Six joints in our scrubber's lifting gear use the same cross pin, so we need 1,200 a year. Each joint is a fork of 3 mm sheet, 42.8 mm wide inside and 48.8 mm outside, with 10.2 mm holes in line. Between the cheeks sits an arm with polymer bushes, a rod end or a sheave, all for a 10 mm pin.

The worst joint is the sheave's: when the lift stalls, its cable loads the middle of the pin with 1,130 N. Movement is slow and only through small angles, apart from the sheave.

Most of the joints hang under the robot in spray and detergent. A dealer's mechanic must get a pin out from either side with a screwdriver, and the pin may float endwise by about 1 mm. Bent forks vary a little in width.

Stock does most of the work: bright stainless 303 bar to h9 is already the right fit for 10 mm bushes. It only has to be cut off, faced, chamfered and grooved, and 303 turns freely.

A groove at each end takes a DIN 6799-8 clip, which a screwdriver pushes off, so the pin leaves either way. The grooves are 8 mm in diameter and 1.1 mm wide. Their inner faces stand 49.6 mm apart, 0.8 mm more than the fork, which takes up the scatter of the bends. Beyond each groove 2.9 mm of bar remains, with a 0.5 mm chamfer to lead it in, and the pin is 57.6 mm long.

Taken as a point load between cheeks 45.8 mm apart, 1,130 N bends the pin with 12.9 N m, or 133 MPa. A sheave spreads the load, so the true figure is lower. The grooves lie outside the cheeks, where nothing bends.

The model, in build123d:

```python
"""Short pin."""

import math
from build123d import *

END_PLAY = 0.8  # takes up the scatter of a bent fork's width
PIN_D = 10
FORK = 42 + END_PLAY
SHORT_GRIP = FORK + 6 + END_PLAY


def outline(corners):
    """A face through corners (u, v) or (u, v, radius)."""
    edges, ends = [], []
    for before, corner, after in zip([corners[-1], *corners], corners, [*corners[1:], corners[0]]):
        at = Vector(*corner[:2])
        a, b = ((Vector(*p[:2]) - at).normalized() for p in (before, after))
        radius, half = corner[2] if len(corner) > 2 else 0, math.radians(a.get_angle(b)) / 2
        ends.append([at + way * radius / math.tan(half) for way in (a, b)])
        if radius:
            edges.append(Edge.make_three_point_arc(ends[-1][0], at + (a + b).normalized() * radius * (1 / math.sin(half) - 1), ends[-1][1]))
    edges += [Edge.make_line(p[1], q[0]) for p, q in zip(ends, [*ends[1:], ends[0]]) if (p[1] - q[0]).length > 1e-5]
    return Face(Wire.combine(edges)[0])


def turned(profile, mode=Mode.ADD):
    """Revolves a profile of (diameter, z) about z."""
    return revolve(Plane.XZ * outline([(p[0] / 2, *p[1:]) for p in profile]), Axis.Z, mode=mode)


def clip_end(at, way):
    """A pin's end with its groove for a DIN 6799-8 clip, which bears at the height given."""
    d = PIN_D - 0.04
    return [(across_, at + way * z) for across_, z in ((d, 0), (8, 0), (8, 1.1), (d, 1.1), (d, 3.5), (d - 1, 4), (0, 4))]


grip = SHORT_GRIP

with BuildPart() as part:
    turned(clip_end(-grip / 2, -1)[::-1] + clip_end(grip / 2, 1))

result = part.part
```
